The piston belongs to a hydraulic cylinder that helps to hold up a robot's arm. Oil acts on the rod's side only; the other side breathes air.
- Bore: 55 mm, honed steel. The free length is 486 mm and the stroke 431 mm. The piston mustn't touch either end.
- Rod: 32 mm, with a 21 mm neck 5 mm long behind its shoulder, then an M24 × 2 thread 33 mm long. A square ring 21 mm inside and 2.9 mm thick seals on the neck.
- Pressure: 130 to 295 bar in use, 330 bar when the bursting disc opens.
- Piston seal: a 400 bar slide ring for a groove 44 mm in diameter and 4.2 mm wide.
- The piston also guides the rod's end, and it moves with every swing of the arm for years.
- 600 a year.

The piston rubs on the bore it guides in, so it is phosphor bronze, which won't score honed steel. No separate guide ring is needed. It is turned from bar.

Oil gets under the rod's shoulder as far as the square ring on the 21 mm neck. At 330 bar the area of 2,029 mm² between bore and neck gives up to 67 kN, which tries to pull the piston off the rod. The M24 × 2 thread takes it: over 33 mm, with half the cylinder counted as metal, the shear is about 54 MPa.

The piston is screwed against the rod's shoulder with threadlocker, which keeps it from unscrewing. A plain piston would have nothing for a spanner to hold, and a grip on its outside would mar the running surface. So two holes for a pin spanner, 6 mm across and 7 mm deep, lie on a 40 mm circle in the air side's face. They leave 5 mm of bronze to the thread and nearly 4 mm to the seal's groove.

The piston is 40 mm long. That gives it a guide of nearly three quarters of the bore, and leaves 15 mm of the free length to share between the two ends. Its outside is 54.9 mm, 0.05 mm clear on each side.

The seal's groove starts 12 mm from the air side and leaves 10 mm of bronze down to the thread. Its two edges are sharp, deburred by 0.1 mm at most. The 0.5 mm chamfer that the piston's ends have would open the gap behind the slide ring from 0.05 to 0.55 mm at the groove's mouth, and at 330 bar the ring would creep into it. On the oil side a recess, 26 mm across and 5 mm deep, squeezes the square ring against the neck, so oil can't creep along the thread.

CAD program (CadQuery, mm):

```python
"""Piston. z runs along the cylinder from its rear pin: the air side is at z = 88 and the oil side at z = 128."""

import cadquery as cq

LEAD_IN = 0.5

BORE_D = 55
PISTON_Z = 88
PISTON_L = 40
PISTON_GROOVE = (44, 4.2)

piece = (
    cq.Workplane("XY", origin=(0, 0, PISTON_Z))
    .circle((BORE_D - 0.1) / 2)
    .extrude(PISTON_L)
    .faces(">Z")
    .workplane()
    .cboreHole(24, 26, 5)
)
piece = piece.edges(cq.selectors.RadiusNthSelector(0)).edges(">Z").chamfer(0.45)
piece = piece.faces("<Z or >Z").edges().chamfer(LEAD_IN)

# The seal's groove is cut without chamfers: its edges stay sharp, deburred by 0.1 at most
groove = (
    cq.Workplane("XY", origin=(0, 0, PISTON_Z + 12))
    .circle(BORE_D / 2)
    .circle(PISTON_GROOVE[0] / 2)
    .extrude(PISTON_GROOVE[1])
)
piece = piece.cut(groove)

# for a pin spanner
bore = (
    cq.Workplane("XZ", origin=(0, 0, PISTON_Z))
    .polyline([(0, -0.5), (3, -0.5), (3, 7), (0, 7 + 0.3 * 6)])
    .close()
    .revolve(360, (0, 0), (0, 1))
)
for x in (-20, 20):
    piece = piece.cut(bore.translate((x, 0, 0)))

result = piece
```
